Inside a prosthetic knee, a pair of rocker plates turns by 16° about a cross pin whenever weight comes on. Something fixed to the frame has to end that turn in both directions. Design that stop.

- Frame: two aluminium side plates, each 8 mm thick, inner faces 32 mm apart. They should also be kept from spreading here.
- Place: 13.9 mm from the rockers' pivot axis, parallel to it.
- Rockers: aluminium, at most 11 mm thick where they bring the load below, each running 1 mm inside a side plate. Their notches will be cut to suit the stop.
- The rockers' pivot bushes are 12 mm in diameter, and their 18 mm flanges fill the gaps to the side plates, so the stop must be less than 9.8 mm thick.
- Load: up to 66 N m about the pivot, shared by both rockers.
- It is struck once a step, three million times.
- Nothing may project beyond the side plates, where the links swing.

66 N m at 13.9 mm is 4.7 kN, or 2.4 kN from each rocker. A plain round bar across the frame takes this close to its supports, and one bar serves both directions when it lies in a notch.

At 8 mm diameter, with the load at most 8.2 mm from the middle of a seat, the bending stress is 2,400 × 8.2 / 47 mm³, about 420 N/mm², counted with the threaded hole in the section. The notch ends can have the same radius, so aluminium meets steel over an area and not along a line.

The bar is 42CrMo4, turned, hardened and ground to 7.98 mm. At 39 mm long it enters a blind seat of 3.5 mm in each side plate, and the seats carry the force. An M4 thread in each end takes a countersunk screw that lies flush outside and draws the plates together. The screws see no shear.

CAD program (build123d, mm):

```python
"""Stop spacer."""

import math
from build123d import *

GAP = 1  # between two layers, filled by a bush's flange
REAR_LINK_T, ROCKER_T, SIDE_T, FRONT_LINK_T = 16, 6, 8, 6
ROCKER_Y = REAR_LINK_T / 2 + GAP
SIDE_Y = ROCKER_Y + ROCKER_T + GAP
FRONT_LINK_Y = SIDE_Y + SIDE_T + GAP
HUB_Y = SIDE_Y - GAP
SLIP = 0.02
LIGHT_PRESS = 0.02
EDGE = 0.5  # chamfer of shaft ends and of plates that a hand meets
PITCH = {3: 0.5, 4: 0.7, 5: 0.8, 6: 1, 8: 1.25, 10: 1.5}
POINT = 140
PIN_D = 10
JOURNAL_D = PIN_D + LIGHT_PRESS
PIN_SEAT = 3.5  # depth of the stop spacer's blind seats
PIN_C_SEAT, PIN_E_SEAT = 5, 4
PIN_THREAD = {"A": (5, 10), "C": (4, 10.5), "D": (4, 8.5), "E": (6, 9.5), "spacer": (4, 9)}  # size, depth
SPACER_D = 8


def turned(*points):
    """The half section (radius, z), revolved about z."""
    with BuildPart() as part:
        with BuildSketch(Plane.XZ):
            with BuildLine():
                Polyline(*points, close=True)
            make_face()
        revolve(axis=Axis.Z)
    return part.part


def drill_tip(d):
    return d / 2 / math.tan(math.radians(POINT / 2))


def drilled_depth(size, depth):
    return depth + 2.5 * PITCH[size]


def tapped(size, depth):
    """A blind tapped hole, down from z = 0."""
    core, floor = size - PITCH[size], drilled_depth(size, depth)
    return turned((0, 0), (size / 2, 0), (size / 2, -depth), (core / 2, -depth), (core / 2, -floor), (0, -floor - drill_tip(core)))


def cut(feature, *places):
    with Locations(*places):
        add(feature, mode=Mode.SUBTRACT)


def from_below(x, y, z=0):
    return Pos(x, y, z) * Rot(180, 0, 0)


def tapped_pin(d, half, thread):
    """A plain pin about z = 0 with both ends tapped."""
    with BuildPart() as pin:
        Cylinder(d / 2, 2 * half)
        chamfer(pin.edges().filter_by(GeomType.CIRCLE), EDGE)
        cut(tapped(*thread), (0, 0, half), from_below(0, 0, -half))
    return pin.part


PINS = {  # diameter, half length, thread
    "A": (JOURNAL_D, FRONT_LINK_Y + FRONT_LINK_T, PIN_THREAD["A"]),
    "C": (JOURNAL_D, SIDE_Y + PIN_C_SEAT, PIN_THREAD["C"]),
    "D": (JOURNAL_D, HUB_Y, PIN_THREAD["D"]),
    "E": (JOURNAL_D, SIDE_Y + PIN_E_SEAT, PIN_THREAD["E"]),
    "spacer": (SPACER_D - SLIP, SIDE_Y + PIN_SEAT, PIN_THREAD["spacer"]),
}

result = tapped_pin(*PINS['spacer'])
```
